Three of these, one above another, fill the lower part of each end wall of a hen house's nest box. With two ends to a box that makes 18,000 a year. The uprights on either side are 240 mm apart and have grooves 8 mm wide and 8 mm deep; the lowest board stands in a rail's groove of the same size. The three rows take 240 mm of height from that groove's bottom. There they meet a sloping-topped board with a slot 3 mm wide and 7 mm deep in its lower edge. Rain hits the outside, and wood here gains and loses ten points of moisture.

Each row covers 240 / 3 = 80 mm. I use a spruce board 7.8 mm thick with a groove along its lower edge and a tongue along its upper one, so rain runs down over each joint instead of into it.

The face is 77.5 mm high, which leaves a 2.5 mm seam. Ten points of moisture at about 0.3% a point swell it by 2.3 mm, so the stack never pushes the frame apart. The tongue is 7 mm long and 2.8 mm thick. It reaches 4.5 mm into the board above, so the seam stays covered, and it also fits the 3 mm slot of the top board.

The length is 254 mm, with 1 mm free at the bottom of each upright's groove. That is shorter than our saw takes in this moulding, so three boards are sawn as one length and parted on the router, then stained.

CAD program (CadQuery, mm):

```python
"""End board, lying flat: x runs along the grain, y up the wall from the board's own lower edge."""

import cadquery as cq

FRAME, THICK, COVER, SEAM = 28, 16, 80, 2.5
GROOVE = 8
TONGUE, TONGUE_T, FLOAT = 7, 3, SEAM  # each board has room to swell by 3 %
FIT = 0.2
PLAY = 1
BOARD = GROOVE - FIT
NEST_OUT = 280
END_L = NEST_OUT + THICK


def mirrored(half):
    return half + [(y, -z) for y, z in reversed(half)]


def board_section(face=COVER - SEAM):
    """Groove below, tongue above."""
    return mirrored([
        (TONGUE, -TONGUE_T / 2),
        (0, -TONGUE_T / 2),
        (0, -BOARD / 2),
        (face, -BOARD / 2),
        (face, (FIT - TONGUE_T) / 2),
        (COVER + TONGUE - FLOAT, (FIT - TONGUE_T) / 2),
    ])


span = END_L - 2 * FRAME
section = board_section()
length = span + 2 * (GROOVE - PLAY)

result = cq.Workplane("YZ").polyline(section).close().extrude(length / 2, both=True)
```
